The middle of a small servo's body holds the motor, carries off its heat (1.7 W lasting) and joins two covers of 40.5 x 20.2 mm that stand 22.4 mm apart, inside a frame opening of 41 x 20.7 mm. Measured from the centre of the lower joint, x toward the motor end, it receives a 17 mm motor upright at x = 10.35, hung from a gear deck of 38.6 x 18.3 x 3.1 mm whose underside lies at 19.3 mm and which the top cover must clamp; a circuit board 16.5 mm wide, from x = -18.4 to 2.2, pushed upward until its top is at 4.9 mm; and four 2 mm screws passing through at x = ±17.7, y = ±7.55. A flat lead in a rubber grommet whose neck is squeezed to 6 x 3.2 mm leaves at the lower edge of the -x end, and 30,000 are needed a year.

Heat and a long, close motor seat decide the process. Extruded 6063-T6 has no draft, so a light finishing cut makes the seat 17.05 mm over its whole length, 0.025 mm clear of the motor all round.

The same section gives 1.5 mm walls, the board chamber and four screw channels of 2.3 mm. Each channel is slit 1.4 mm wide toward the inside, so the die needs a tongue there and no slender free mandrel. Four ribs, 1 mm proud, are milled back to 4.9 mm and become the board's ledges.

Milling also cuts the grommet notch and the deck recess, 38.8 x 18.5 mm. The rim ends at 22.3 mm, 0.1 mm below the deck's top, so the cover bears on the deck.

Seven grooves, 1.2 mm wide and 0.3 mm deep, add about 15% to the outside area. They are cut after anodising and stay bare. Two plain panels, 0.75 mm deep, leave 0.8 mm of wall beside the motor, a thin spot.

The model, in build123d:

```python
"""Middle case. z = 0 is the underside of the servo, 3.3 mm below the lower joint."""

import math
from build123d import *

LENGTH = 40.5
WIDTH = 20.2
CORNER_R = 1.5
LOWER_SEAM, UPPER_SEAM = 3.3, 25.7
SCREW_X, SCREW_Y = 17.7, 7.55  # case screws
SCREW_CLEAR = 2.3
SCREW_SPOTS = [(i * SCREW_X, j * SCREW_Y) for i in (-1, 1) for j in (-1, 1)]
PIN_CENTRES, OUTPUT_CENTRES = 9.6, 11
OUTPUT_X = -10.25
CENTRE_X = OUTPUT_X + OUTPUT_CENTRES
MOTOR_X = CENTRE_X + PIN_CENTRES
MOTOR_D = 17
CASE_WALL, CASE_RIM, CASE_LEAD_IN = 1.5, 0.85, 0.2
DECK_PROUD = 0.1  # the gear deck stands above the rim, so that the case screws clamp it under the top cover
CASE_TOP = UPPER_SEAM - DECK_PROUD
SEAT_D, SEAT_WALL = MOTOR_D + 0.05, 1.5
CHANNEL_WALL, CHANNEL_SLIT = 1.1, 1.4
LEDGE_XS, LEDGE_W, LEDGE_H = (-13, -1.5), 1.2, 1.0
GROOVES, GROOVE_Z, GROOVE_PITCH, GROOVE_W, GROOVE_DEPTH = 7, 7.3, 2.2, 1.2, 0.3
PANEL_X, PANEL_W, PANEL_DEPTH = 4.2, 10, 0.75
PANEL_R = 0.75  # in its corners
PANEL_H = (GROOVES - 1) * GROOVE_PITCH + GROOVE_W + 0.4
PANEL_Z = GROOVE_Z + ((GROOVES - 1) * GROOVE_PITCH + GROOVE_W) / 2
NOTCH_W, NOTCH_H = 6, 3.2  # for the grommet
DECK_Z = 22.6
BOARD_Z = 7.2
BOARD_T = 1.0
UP = (Align.CENTER, Align.CENTER, Align.MIN)


def level(z):
    return Plane.XY.offset(z)


def case_profile(seat_d=SEAT_D):
    """Section of the extrusion: motor seat, board chamber, four screw channels and four ribs"""
    inner_x, inner_y = LENGTH / 2 - CASE_WALL, WIDTH / 2 - CASE_WALL
    with BuildSketch(mode=Mode.PRIVATE) as chamber:
        with Locations((-inner_x, 0)):
            Rectangle(inner_x + 3.4, 2 * inner_y, align=(Align.MIN, Align.CENTER))
        with Locations((MOTOR_X, 0)):
            Circle(SEAT_D / 2 + SEAT_WALL, mode=Mode.SUBTRACT)
        block = 2 * (SCREW_CLEAR / 2 + CHANNEL_WALL)
        with Locations(*[(-SCREW_X - 1, j * (SCREW_Y + 1)) for j in (-1, 1)]):
            RectangleRounded(block + 2, block + 2, block / 2, mode=Mode.SUBTRACT)
        with Locations(*[(x, j * inner_y) for x in LEDGE_XS for j in (-1, 1)]):
            RectangleRounded(LEDGE_W, 2 * LEDGE_H, 0.4, mode=Mode.SUBTRACT)
        fillet(chamber.vertices().filter_by(lambda v: v.X > 3), 0.4)
    with BuildSketch(mode=Mode.PRIVATE) as profile:
        RectangleRounded(LENGTH, WIDTH, CORNER_R)
        add(chamber.sketch, mode=Mode.SUBTRACT)
        with Locations((MOTOR_X, 0)):
            Circle(seat_d / 2, mode=Mode.SUBTRACT)
        for x, y in SCREW_SPOTS:
            with Locations(Location((x, y), math.degrees(math.atan2(-y, math.copysign(y, -x))))):
                Circle(SCREW_CLEAR / 2, mode=Mode.SUBTRACT)
                Rectangle(2.8, CHANNEL_SLIT, align=(Align.MIN, Align.CENTER), mode=Mode.SUBTRACT)
    return profile.sketch


with BuildPart() as case:
    with BuildSketch(level(LOWER_SEAM)):
        add(case_profile())
    extrude(amount=CASE_TOP - LOWER_SEAM)
    # cooling grooves all round
    with BuildSketch(*[level(GROOVE_Z + k * GROOVE_PITCH) for k in range(GROOVES)]):
        Rectangle(LENGTH + 2, WIDTH + 2)
        RectangleRounded(LENGTH - 2 * GROOVE_DEPTH, WIDTH - 2 * GROOVE_DEPTH, CORNER_R - GROOVE_DEPTH, mode=Mode.SUBTRACT)
    extrude(amount=GROOVE_W, mode=Mode.SUBTRACT)
    # plain panels beside the motor
    with BuildSketch(*[Plane.XZ.offset(j * WIDTH / 2) for j in (-1, 1)]):
        with Locations((PANEL_X + PANEL_W / 2, PANEL_Z)):
            RectangleRounded(PANEL_W, PANEL_H, PANEL_R)
    extrude(amount=PANEL_DEPTH, both=True, mode=Mode.SUBTRACT)
    # recess for the gear deck
    with BuildSketch(level(DECK_Z)):
        RectangleRounded(LENGTH - 2 * CASE_RIM, WIDTH - 2 * CASE_RIM, CORNER_R)
    extrude(amount=CASE_TOP - DECK_Z, mode=Mode.SUBTRACT)
    chamfer(case.faces().sort_by(Axis.Z)[-1].inner_wires()[0].edges(), CASE_LEAD_IN)
    # the ribs are cut back to ledges for the board
    with Locations(*[(x, 0, LOWER_SEAM) for x in LEDGE_XS]):
        Box(LEDGE_W + 1, WIDTH - 2 * CASE_WALL, BOARD_Z + BOARD_T - LOWER_SEAM, align=UP, mode=Mode.SUBTRACT)
    with Locations((-LENGTH / 2, 0, LOWER_SEAM)):
        Box(4 * CASE_WALL, NOTCH_W, NOTCH_H, align=UP, mode=Mode.SUBTRACT)

result = case.part
```
